A survey drone's avionics need a cover that keeps out rain and a 1 mm wire, yet lets a fan draw outside air for a 12 W processor. Measured from the bulkhead's front face (x = 0) and the deck's top (z = 0), the deck is 126 mm wide at the bulkhead and narrows beyond x = 28 to 70 mm at x = 95, the fan is 40 mm square with its front at x = 58 and its centre at z = 43.5, and a 39 mm square foam filter, 10 mm thick, stands from x = 66 to 76. The bulkhead's face leans back by 0.6°, from x = 0.9 at the deck to x = 0 at its top, and is 126, 134, 130 and 102 mm wide at z = 0, 29.5, 69.5 and 89.5. Four 2.2 mm screws enter from the sides at x = 7, z = 21.5 and 65.5, and the roof's underside passes through (60, 89.5), (88, 71.5) and (104, 75.5), the roof being 104 mm wide at the bulkhead, with its lower edges rounded to a radius of 7 mm; 15,000 covers a year stand in full sun.

Sun and rain call for ASA, moulded in its final colour so that it needs no paint. The shell is 2 mm thick, or 1.6 mm where its shoulders slope in under the roof, and draws forward off its core; side slides form the vents and screw seats, and the drain in the duct's floor is drilled from below.

A square duct, 38.4 mm inside at the fan and with walls from 1.3 mm, leads from the front to within 0.5 mm of the fan's face, but that gap is 154 mm long and opens 77 mm² beside the inlet's 306 mm², so about a fifth of the fan's air, or more as the filter clogs, would be warm air from inside the nose. A frame of soft foam, 1 mm thick, 44 mm square outside and 38.4 mm inside, is glued to the duct's end and closes the gap, squeezed to half its thickness. The duct grips the 39 mm filter lightly. The inlet is 20 slits of 17 by 0.9 mm, 306 mm² in all, and the height of 0.9 mm keeps out the wire. Sixteen slits low in the sides let the warm air out.

Some rain will pass the inlet. A 3 mm hole in the duct's floor drops it ahead of the filter, and two 0.9 mm scuppers at deck level let it out. The upper edge is cut to the roof's underside, rounded edges included. A flat cut would leave a gap under those edges near the bulkhead, up to 1.3 mm at the shell's inner face and 3.5 mm at its outer face, and let in rain and the 1 mm wire. So the shoulders run on up there, by up to 1.7 mm at the outer face, and leave a seam of about 0.2 mm, which is bedded in neutral-curing silicone sealant. Over the bulkhead's own top corners the roof's rounded edges still leave a wedge, up to 3.5 mm high at its outer end. The shoulders' ends stand in front of it, and beside them it opens into the nose by 0.95 mm at most, too low for the wire, but sealant must fill the whole wedge against rain. The seams at bulkhead and deck are bedded in it too, with the scuppers left open. The model is of the moulding alone, and lacks both the foam frame and the sealant.

The model, in build123d:

```python
"""Nose cover. The brief's x = 0 and z = 0 lie at x = 28 and z = 288.5 here."""

import math
from build123d import *

CUT, KEEP = Mode.SUBTRACT, Mode.INTERSECT
SIDES = (1, -1)  # left, right


def both(*spots):
    """Each (x, y) on the left and on the right."""
    return [(x, s * y) for x, y in spots for s in SIDES]


SMALL_CLEAR = 2.5
SLIT = 0.9  # vents and drains keep out a 1 mm wire
DRAFT = 1
DEEP_DRAFT = 0.6
DECK_TOP = 288.5
COVER_WALL = 2
BULKHEAD_X = 25
BULKHEAD_T = 3
NOSE_X = BULKHEAD_X + BULKHEAD_T
NOSE = [(DECK_TOP, 63, 123, 35), (318, 67, 131, 37), (358, 65, 128, 37), (378, 51, 123, 36), (381, 48.9, 122.25, 35.85)]  # z, half width behind, front x, half width there; the last carries the shoulders on up, to be cut to the roof
NOSE_SCREW_X = 35
NOSE_SCREW_Y = 66
NOSE_SCREW_ZS = (310, 354)
DUCT_S = 38.4
DUCT_WALL = 1.3
DUCT_DRAIN_X = 114
VENT_Z = 297
INLET_Z = 320
VENT_PITCH = 2
ROOF_Z = 378
ROOF_TOP = 403
ROOF_CREST = 407
ROOF_Y = 52
ROOF = [(-122, 40, 382, 401, 5), (-118, 45, 379, 406, 7), (-106, ROOF_Y, ROOF_Z, ROOF_CREST, 7), (-82, ROOF_Y, ROOF_Z, ROOF_TOP, 7), (60, ROOF_Y, ROOF_Z, ROOF_TOP, 7),
        (88, ROOF_Y, ROOF_Z, 401, 7), (116, 49, 360, 399, 7), (132, 47, 364, 398, 7), (137, 42, 371, 395, 5)]  # x, half width, underside, top, edge radius
FLIGHT_X = 33
FLIGHT_Z = 332
CORE_X = 56
CORE_T = 8
SINK_H = 12
FAN_T = 10
LENGTHWISE = Plane.YZ.location


def spot(place, x=0.0, y=0.0, z=0.0):
    return [round(v, 3) for v in (place * Pos(x, y, z)).position]


def way(place, x=0.0, y=0.0, z=0.0):
    return [round(v, 6) for v in (place * Pos(x, y, z)).position - place.position]


def facing(at, z_dir, x_dir=None):
    return Plane(at, x_dir=x_dir, z_dir=z_dir).location


FLIGHT, CORE, SINK, FAN = (facing((x, 0, FLIGHT_Z), (1, 0, 0), (0, 1, 0)) for x in (FLIGHT_X, CORE_X, CORE_X + CORE_T, CORE_X + CORE_T + SINK_H))


def outline(points, plane=Plane.XY):
    """A polygon; a third number rounds that corner."""
    with BuildSketch(plane) as sketch:
        with BuildLine():
            Polyline(*[p[:2] for p in points], close=True)
        make_face()
        for x, y, r in (p for p in points if len(p) > 2 and p[2] > 0):
            fillet(sketch.vertices().sort_by_distance((x, y, 0))[0], r)
    return sketch.sketch


def panel(u0, u1, v0, v1, r=0.0, plane=Plane.XY):
    return outline([(u0, v0, r), (u1, v0, r), (u1, v1, r), (u0, v1, r)], plane)


def level(z):
    return Plane.XY.offset(z)


def pad(sketch, height, direction=(0, 0, 1), mode=Mode.ADD):
    extrude(sketch, height, dir=direction, mode=mode)


def block(x0, x1, y0, y1, z0, z1, r=0.0, mode=Mode.ADD, at=Location()):
    pad(panel(x0, x1, y0, y1, r, Plane(at * Pos(0, 0, z0))), z1 - z0, way(at, z=1), mode)


def posts(d, spots, z0, z1, mode=Mode.ADD, at=Location()):
    with Locations(*[at * Pos(x, y, (z0 + z1) / 2) for x, y in spots]):
        Cylinder(d / 2, abs(z1 - z0), mode=mode)


def holes(d, spots, z0, z1, at=Location()):
    posts(d, spots, z0, z1, CUT, at)


CENTRE = [(0, 0)]


def inset(points, by):
    """A clockwise polygon of (x, y, radius), drawn in on all sides."""
    result = []
    for a, b, c in zip(points[-1:] + points, points, points[1:] + points[:1]):
        u, v = (Vector(*b[:2]) - Vector(*a[:2])).normalized(), (Vector(*c[:2]) - Vector(*b[:2])).normalized()
        shift = Vector(u.Y + v.Y, -u.X - v.X) * (by / (1 + u.dot(v)))
        result.append((b[0] + shift.X, b[1] + shift.Y, b[2] and max(b[2] + by * math.copysign(1, u.cross(v).Z), min(b[2], 1))))
    return result


def oblong(x0, x1, y0, y1, r=0.0):
    (x0, x1), (y0, y1) = sorted((x0, x1)), sorted((y0, y1))
    return [(x0, y1, r), (x1, y1, r), (x1, y0, r), (x0, y0, r)]


def lean(height, draft=DEEP_DRAFT):
    return height * math.tan(math.radians(draft))


def draw(points, large, small, at, angle):
    """A prism that narrows from its outline at z = large to z = small."""
    with BuildPart() as prism:
        pad(outline(points), small - large)
        draft([f for f in prism.faces() if abs(f.normal_at().Z) < 0.5], Plane.XY, math.copysign(angle, small - large))
    return at * Pos(0, 0, large) * prism.part


def tapered(points, small, large, mode=Mode.ADD, at=Location(), draft=DEEP_DRAFT, true=None):
    """A drafted prism that grows from z = small to z = large. The outline holds at z = true, or else at the small end."""
    past = (large - (small if true is None else true)) * math.copysign(1, large - small)
    add(draw(inset(points, -lean(past, draft)), large, small, at, draft), mode=mode)


def mirrored(half):
    return half + [(x, -y, r) for x, y, r in half[::-1]]


def bulkhead_front(z):
    return NOSE_X + lean(ROOF_Z - z)


def nose_plan(row, by=0.0, past=0.0):
    z, half, front, tip = row
    return outline(inset(mirrored([(bulkhead_front(z) - past - by, half + lean(past, DRAFT), 0), (56, half - lean(56 - NOSE_X, DRAFT), 30), (front, tip, 10)]), by), level(z))


def nose_room(wall=COVER_WALL, mode=Mode.ADD):
    loft([nose_plan(row, wall, 2) for row in NOSE], ruled=True, mode=mode)


def inlet_duct(wall=0.0):
    """Leads from the inlet slits through the filter to the fan's face; a foam frame glued to its end closes the last 0.5 mm"""
    half, ends = DUCT_S / 2 + wall, (spot(FAN, z=FAN_T + 0.5)[0], 140)
    with BuildPart() as duct:
        tapered(oblong(-half, half, FLIGHT_Z - half, FLIGHT_Z + half, 1 + wall), *(ends if wall else ends[::-1]), at=LENGTHWISE, true=ends[0])
    return duct.part


brow = [(x, z0) for x, _, z0, _, _ in ROOF[-4:-1]]
duct, air = inlet_duct(DUCT_WALL), inlet_duct()
with BuildPart() as nose:
    add(duct)
    add(air, mode=CUT)
    nose_room(COVER_WALL / 2, KEEP)
    holes(3, [(DUCT_DRAIN_X, 0)], VENT_Z, FLIGHT_Z)  # rain drops out ahead of the filter
    with BuildPart():
        loft([nose_plan(row) for row in NOSE], ruled=True)
        nose_room(mode=CUT)
    pad(panel(-ROOF_Y - 0.3, ROOF_Y + 0.3, ROOF_Z, ROOF_TOP, ROOF[-4][4], Plane.YZ.offset(NOSE_X - 1)), 100, (1, 0, 0), CUT)  # the roof's rounded underside, with room for sealant
    pad(outline(brow + [(140, 364), (140, 380), (brow[0][0], 380)], Plane.XZ.offset(70)), 140, (0, 1, 0), CUT)
    for s in SIDES:
        for z in NOSE_SCREW_ZS:
            screw = facing((NOSE_SCREW_X, s * NOSE_SCREW_Y, z), (0, s, 0))
            posts(7, CENTRE, -1.4, 0, at=screw)
            holes(SMALL_CLEAR, CENTRE, -4, 0, screw)
            holes(5, CENTRE, 0, 3, screw)
    with Locations(*[(x, y, VENT_Z + k * VENT_PITCH + SLIT / 2) for x, y in both((77, 50), (102, 50)) for k in range(4)]):  # air outlets
        Box(22, 40, SLIT, mode=CUT)
    with Locations(*[(x, y, INLET_Z + k * VENT_PITCH + SLIT / 2) for x, y in both((125, 9.5)) for k in range(10)]):  # air inlets
        Box(20, 17, SLIT, mode=CUT)
    block(74, 82, -70, 70, DECK_TOP, DECK_TOP + SLIT, mode=CUT)  # scuppers

result = nose.part
```
